This cover closes the left half of a robot's shoulders, from the body's top edge to the neck opening. It must come off without removing the arm. Origin: floor, robot's middle; x to its left, y to the rear.

- Body top at z 824: 176 half wide, about 119 deep in front and 111 behind. Lap over it.
- The arm swings past at x 181.5.
- Shoulder housing: 40 across, along x at z 808.
- Bracket face at x 120.5, with M4 threads at y ±70, z 838.
- Neck opening, clear to the front: half width 68, 85, 104, 116 and rear edge y 50, 72, 90, 98, at z 828, 850, 880, 915.
- A microphone boss 23 across at x 0, z 837 in front.
- A collar lies under the neck opening. Its outside is 7 below the cap's outer curve, and it reaches 8 past the opening's edge. Stay clear of it.
- A matching right cap meets it at x 0.

Someone may lean on it with 40 N. Wiped daily; 30 a year.

Only 5.5 mm lies between the body's side and the swinging arm. The cap's outside runs at x 180, and its 2.2 mm wall leaves 1.8 mm to the body and 1.5 to the arm. It rises to about z 905 in one soft curve. Resin printing makes that without a tool, and paint seals it for wiping.

The two threads lie deep inside, so two 13 mm posts reach in from the side wall to the bracket. Each is hollow, with an 8.4 mm well for screw head and key, and ends in a 4 mm floor that the screw clamps. Left open, a well is about 49 mm deep, where no cloth reaches, so a soft plug shuts each: 9 mm silicone cord, 12 mm long, pushed in flush. The side slants by about 20 degrees there, and the plug's outer end is cut to match; a square end would leave a 3 mm step. To take the cap off, turn a wood screw into each plug and draw it out. A thin rib ties each post to the roof and carries a leaning hand's load down.

The lower edge lies between z 810 and 821, so it laps the body by 3 to 14 mm. A 43 mm notch clears the shoulder housing from below, which lets the cap lift off and pass over the arm. A rim stays round the neck opening, 0.4 mm above the collar, and the middle edge stops 0.3 mm short of the centre.

The model, in CadQuery:

```python
"""Left shoulder cap."""

import math
import cadquery as cq

SIDES = (1, -1)  # the rear post (+y), then the front one
SHOULDER_Z = 808
SHOULDER_HOLE = 43
COVER_WALL = 2.2  # of the printed covers
YOKE = [(800, 180, -126, 118, 4.2), (826, 180, -124, 116, 4.2), (850, 179, -109, 110, 3.9), (870, 172, -89, 99, 3.4), (887, 158, -63, 82, 3), (898, 141, -37, 60, 2.7), (904, 120, -12, 38, 2.5), (906, 94, 4, 22, 2.4)]
YOKE_EDGE = [(0, 815), (40, 816), (92, 821), (125, 816), (152, 810), (190, 816)]  # its lower edge: x, z
SCOOP = [(828, 68, -150, 50, 3), (850, 85, -152, 72, 2.8), (880, 104, -152, 90, 2.6), (915, 116, -150, 98, 2.5)]
COLLAR_SUNK = 7
CAP_GAP = 0.4
MIC_Z = 837
MIC_BOSS = 23
SHEET = 3.04
CLEAR = {2: 2.2, 2.5: 2.9, 3: 3.4, 4: 4.5, 5: 5.5, 6: 6.6}  # clearance holes
POST_L = 235
SHOULDER_X = POST_L / 2 + SHEET  # the bracket's outer face; frame beams, POST_L long, lie between the left and right brackets
BEAM_Z = 838
CAP_SCREW_Y = 70
CAP_POST = 13


def blend(rows, at):
    """The row at that height, on curves that pass through the given rows and never overshoot them."""
    steps = [b[0] - a[0] for a, b in zip(rows, rows[1:])]
    rates = [[(v - u) / h for u, v in zip(a, b)] for a, b, h in zip(rows, rows[1:], steps)]
    slopes = [rates[0], *([2 * p * q / (p + q) if p * q > 0 else 0 for p, q in zip(a, b)] for a, b in zip(rates, rates[1:])), rates[-1]]
    k = min(max(sum(r[0] <= at for r in rows) - 1, 0), len(steps) - 1)
    t, h = (at - rows[k][0]) / steps[k], steps[k]
    return [(1 + 2 * t) * (1 - t) ** 2 * a + t * (1 - t) ** 2 * h * p + t * t * (3 - 2 * t) * b + t * t * (t - 1) * h * q for a, b, p, q in zip(rows[k], rows[k + 1], slopes[k], slopes[k + 1])]


def oval(half, deep, full, turn):
    """The point of a section that lies at that turn from its side. full: 2 is an ellipse, 5 nearly square."""
    c, s = math.cos(turn), math.sin(turn)
    r = (abs(c) ** full + abs(s) ** full) ** (-1 / full)
    return half * r * c, deep * r * s


def sculpt(rows, wall=0.0, count=30):
    """A smooth solid along z through rows (z, half width, front y, rear y, fullness); with a wall, the room inside it."""
    runs = [0]
    for a, b in zip(rows, rows[1:]):
        runs.append(runs[-1] + math.dist(a[:4], b[:4]))
    along = [(s, *r) for s, r in zip(runs, rows)]

    def row(s):
        return blend(along, s)[1:]

    def inner(s):  # the row moved in by the wall, square to the flank
        r, a, b = row(s), row(max(s - 0.5, 0)), row(min(s + 0.5, runs[-1]))
        rise, flare = b[0] - a[0], b[1] - a[1]
        size = math.hypot(rise, flare)
        side, lift = wall * rise / size, wall * flare / size
        return [r[0] + lift, r[1] - side, *(r[i] + way * (wall * math.hypot(rise, b[i] - a[i]) + way * lift * (b[i] - a[i])) / rise for i, way in ((2, 1), (3, -1))), r[4]]

    wires = []
    for k in range(count):
        z, half, front, rear, full = (inner if wall else row)(runs[-1] * k / (count - 1))
        points = [oval(half, (rear - front) / 2, full, 2 * math.pi * (i + 3.5) / 32) for i in range(32)]
        edge = cq.Edge.makeSpline([cq.Vector(x, y + (front + rear) / 2, z) for x, y in points], periodic=True, parameters=list(range(33)))
        wires.append(cq.Wire.assembleEdges([edge]))
    return cq.Workplane(obj=cq.Solid.makeLoft(wires))


def shoulder_way():
    """The room that the shoulder housings need."""
    return cq.Workplane("YZ", origin=(0, 0, SHOULDER_Z)).circle(SHOULDER_HOLE / 2).extrude(200, both=True)


def make_left_shoulder_cap():
    """Two screws from the side hold it to the shoulder bracket. It lifts off over the arm, and then the body's shells are free."""
    posts = [(way * CAP_SCREW_Y, 0) for way in SIDES]
    ribs = (
        cq.Workplane("XY", origin=(SHOULDER_X + 2, 0, BEAM_Z))
        .pushPoints([(0, way * CAP_SCREW_Y) for way in SIDES])
        .box(60, COVER_WALL, 60, centered=(False, True, False))
    )
    kept = (
        cq.Workplane("YZ", origin=(SHOULDER_X, 0, BEAM_Z))
        .pushPoints(posts)
        .circle(CAP_POST / 2)
        .extrude(190 - SHOULDER_X)
        .union(ribs)
    )  # each with a rib up to the roof
    below = (
        cq.Workplane("XZ")
        .spline(YOKE_EDGE, tangents=[(1, 0), (1, 0.2)])
        .lineTo(YOKE_EDGE[-1][0], 780)
        .lineTo(0, 780)
        .close()
        .extrude(150, both=True)
    )
    mic = cq.Workplane("XZ", origin=(0, -90, MIC_Z)).circle((MIC_BOSS + 1) / 2).extrude(50)
    cap = (
        sculpt(YOKE)
        .intersect(cq.Workplane("XY", origin=(0.3, 0, 850)).box(200, 300, 200, centered=(False, True, True)))
        .cut(sculpt(YOKE, COVER_WALL).cut(sculpt(SCOOP, -3.5)).cut(kept))  # a rim stays round the neck opening
        .cut(sculpt(YOKE, COLLAR_SUNK - CAP_GAP).cut(kept))
        .cut(sculpt(SCOOP))
        .cut(below)
        .cut(shoulder_way())
        .cut(mic)
    )
    return (
        cap.copyWorkplane(cq.Workplane("YZ", origin=(190, 0, BEAM_Z)))
        .pushPoints(posts)  # a soft plug, cut to the side's slant, shuts each well
        .cboreHole(CLEAR[4], 8.4, 190 - SHOULDER_X - 4, 191 - SHOULDER_X)
    )


result = make_left_shoulder_cap()
```
